Design the cover that closes the palm of a prosthetic hand and carries its rubber cushion. Take y across the palm from its middle and z up from its lower edge. The cover lies on four M2.5 threaded standoffs at y 13 and 29.5, z 5.5 and 40.5, and on three frame posts at (-20.5, 26), (-20.5, 43) and (1.2, 41). The finger bases offer flat faces at the same level above z 58, and the closed fingers need everything above z 62.

Side shells lap over it beyond 32.5 mm either side. Their flat undersides lie 0.79 mm above the standoffs and reach out to 37 mm. The thumb's drive fills the corner below a line from (-8, 20) to (4, 11), everything under z 20 left of that line, and everything under z 11 left of y 4. The cushion covers y -29 to 32 and z 20.3 to 51, and a grip presses on it with up to 22 N. Ten a year, used indoors.

The gap under the shells settles the thickness. Sheet of 0.76 mm slides into 0.79 mm, so the shells hold the long edges down and no screws are needed there. I choose 5052, laser cut, since a flat outline with four holes needs no tool at ten a year, and the sheet polishes well.

The plate is 71 mm wide, which puts 3 mm under each shell. It ends at z 60, resting 2 mm on the finger bases and staying 2 mm short of the closed fingers. With the posts under its other half, the grip's 22 N goes into the frame and the thin sheet does not have to span the whole palm.

The lower corner is cut away along z 20.3, then down a slope to y 6, which clears the thumb's drive. Its inside corners are rounded at 6 and 4 mm. The holes are 2.9 mm for M2.5 screws, so four separate standoffs need not line up exactly.

The part in CadQuery (millimetres):

```python
"""Palm plate."""

import cadquery as cq

CLEAR = {1.6: 1.8, 2: 2.2, 2.5: 2.7, 3: 3.2, 4: 4.2, 5: 5.2}
COVER_T = 0.76
FRONT_HALF = 35.5
FRONT_TOP = 60
FRONT_CUT = [(6, 0), (6, 11), (-7, 20.3)]  # round the thumb drive
BOARD_HOLES = [(y, z) for y in (13, 29.5) for z in (5.5, 40.5)]


def rounded(points, thickness):
    """A plate on YZ whose corners (u, v, radius) are rounded."""
    body = cq.Workplane("YZ").polyline([p[:2] for p in points]).close().extrude(thickness)
    for y, z, r in points:
        corner = cq.selectors.NearestToPointSelector((thickness / 2, y, z))
        body = body.edges("|X").edges(corner).fillet(r)
    return body


a, b, c = FRONT_CUT
plate = rounded(
    [
        (*a, 1),
        (FRONT_HALF, 0, 1),
        (FRONT_HALF, FRONT_TOP, 4),
        (-FRONT_HALF, FRONT_TOP, 4),
        (-FRONT_HALF, c[1], 1),
        (*c, 6),
        (*b, 4),
    ],
    COVER_T,
)
holes = cq.Workplane("YZ").pushPoints(BOARD_HOLES).circle(CLEAR[2.5] / 2 + 0.1).extrude(COVER_T)

result = plate.cut(holes)
```
